In a quadcopter, a tubular column hangs from the hub's lower plate and needs a head that joins the two and also leads heat from a circuit board down to a heat sink in the column. With the plate's underside as datum, the 2 mm plate has a 24.2 mm central hole and six M3 clearance holes on a 74 mm circle; the board's underside is 10 mm up, with a soft pad 1 mm thick below it; the column, 84 mm outside and 80 mm inside, has six 3.4 mm radial holes 6 mm below its top end, midway in angle between the plate's; and the sink, 66 mm across, has an M5 thread in its upper end. The joint sees a pull of about 105 N at full thrust, and 18 N m of bending when one leg lands first, and we need a hundred a year.

This part has to be stiff, threaded and a good heat path, so it is turned from 6061 from both sides.

A flange 3 mm thick sits between plate and column. From it a skirt of 79.7 mm runs 12 mm down inside the tube. The skirt is bored to 69 mm, which clears the sink and leaves a 5.35 mm wall for M3 threads. The six vertical holes run down into that wall, and because they stand between the radial ones they never meet. Under 18 N m the worst vertical screw takes 2 × 18 / (6 × 0.037) = 160 N, which M3 carries easily.

A 24 mm pedestal rises through the plate's hole, which it also centres, and stops 9 mm above the plate's underside, against the pad. Heat flows straight down it to the sink, clamped under the flange by one M5 screw. The screw's head is sunk in the pedestal, clear of the board.

CAD program (build123d, mm):

```python
"""Column flange. Z runs up from the column's top end; the plate's underside, the brief's datum, is at z = 3."""

from math import cos, radians, sin
from build123d import *

M5_CLEAR = 5.5
LEAD_IN = 0.4
PLATE_T = 2
HOLE_DEPTH = 9
COLUMN_D = 84
COLUMN_WALL = 2
COLUMN_BORE = COLUMN_D - 2 * COLUMN_WALL
PLUG_D = COLUMN_BORE - 0.3
FLANGE_T, SKIRT_L, SKIRT_BORE = 3, 12, 69
FLANGE_SCREW_R, FLANGE_SCREWS = 37, 6
PEDESTAL_D = 24  # locates the plate and cools the board
SINK_SCREW_SEAT = 6
SPACER_H = 8
THERMAL_PAD = 1  # as fitted
LOW = (Align.CENTER, Align.CENTER, Align.MIN)
HIGH = (Align.CENTER, Align.CENTER, Align.MAX)
HEAD_X = Rot(0, 90, 0)


def polar(radius, angle):
    return radius * cos(radians(angle)), radius * sin(radians(angle))


FLANGE_HOLES = [polar(FLANGE_SCREW_R, 30 + k * 360 / FLANGE_SCREWS) for k in range(FLANGE_SCREWS)]
SKIRT_ANGLES = [k * 360 / FLANGE_SCREWS for k in range(FLANGE_SCREWS)]
PEDESTAL_H = FLANGE_T + PLATE_T + SPACER_H - THERMAL_PAD


def radial(angle, radius, z):
    """A place whose z points out from the column."""
    return Rot(0, 0, angle) * Pos(radius, 0, z) * HEAD_X


with BuildPart() as flange:
    Cylinder(COLUMN_D / 2, FLANGE_T, align=LOW)
    Cylinder(PEDESTAL_D / 2, PEDESTAL_H, align=LOW)
    Cylinder(PLUG_D / 2, SKIRT_L, align=HIGH)
    chamfer(flange.edges().group_by(Axis.Z)[0] + flange.edges().group_by(Axis.Z)[-1], LEAD_IN)
    Cylinder(SKIRT_BORE / 2, SKIRT_L, align=HIGH, mode=Mode.SUBTRACT)
    with Locations((0, 0, PEDESTAL_H)):
        CounterBoreHole(M5_CLEAR / 2, 5, SINK_SCREW_SEAT)
    with Locations(*[(x, y, FLANGE_T) for x, y in FLANGE_HOLES]):
        Hole(1.5, HOLE_DEPTH)
    with Locations(*[radial(a, PLUG_D / 2, -SKIRT_L / 2) for a in SKIRT_ANGLES]):
        Hole(1.5, HOLE_DEPTH)

result = flange.part
```
